Each of a robot's three lift screws turns in a bearing pair that drops into a round housing 70 mm across; the cap keeps the pair from coming out at the top. The outer rings are 35 mm outside and 24 mm inside and end 0.1 mm below the housing's top face. The screw's thrust goes down into the housing; upward the cap sees up to 1.8 kN, when the load leans away from its screw. A sprocket hub of 28 mm turns in the middle, and a chain passes 10 mm above the housing. Four M6 button-head screws on a 56 mm circle hold the housing to the frame and can hold the cap too. Needed: 2,400 a year.

A flat washer is enough: S235, 3 mm thick, laser cut, tumbled and zinc plated. Between the bearing's ring and the screws, 1.8 kN bends it with about 1,800 × 11.75/(2π × 20) = 170 MPa at a screw hole, under the steel's 235 MPa.

The 30 mm bore lies between two limits. It clears the turning hub by 1 mm all round, and it covers the outer ring by 2.5 mm without touching the inner one.

The outside is 70 mm, flush with the housing. Four 6.6 mm holes take the housing's own screws, so the cap adds no fasteners. Their heads are 3.3 mm high and end 6.3 mm above the housing, about 4 mm under the chain. A thicker cap would eat into that gap.

The model, in build123d:

```python
"""Bearing cap."""

import math
from build123d import *

HOUSING_D = 70
HOUSING_CIRCLE = 28
CAP_T = 3
CLEAR = {3: 3.4, 4: 4.5, 5: 5.5, 6: 6.6, 8: 9}  # clearance holes


def polar(r, angle):
    return (r * math.cos(math.radians(angle)), r * math.sin(math.radians(angle)))


def circle_of(r, count, start=0, centre=(0, 0)):
    return [(centre[0] + x, centre[1] + y) for x, y in (polar(r, start + 360 * k / count) for k in range(count))]


LOW = (Align.CENTER, Align.CENTER, Align.MIN)
HOUSING_HOLES = circle_of(HOUSING_CIRCLE, 4, 45)
HOUSING_MOUTH_D = 30

with BuildPart() as part:
    Cylinder(HOUSING_D / 2, CAP_T, align=LOW)
    Hole(HOUSING_MOUTH_D / 2)
    with Locations(*HOUSING_HOLES):
        Hole(CLEAR[6] / 2)

result = part.part
```
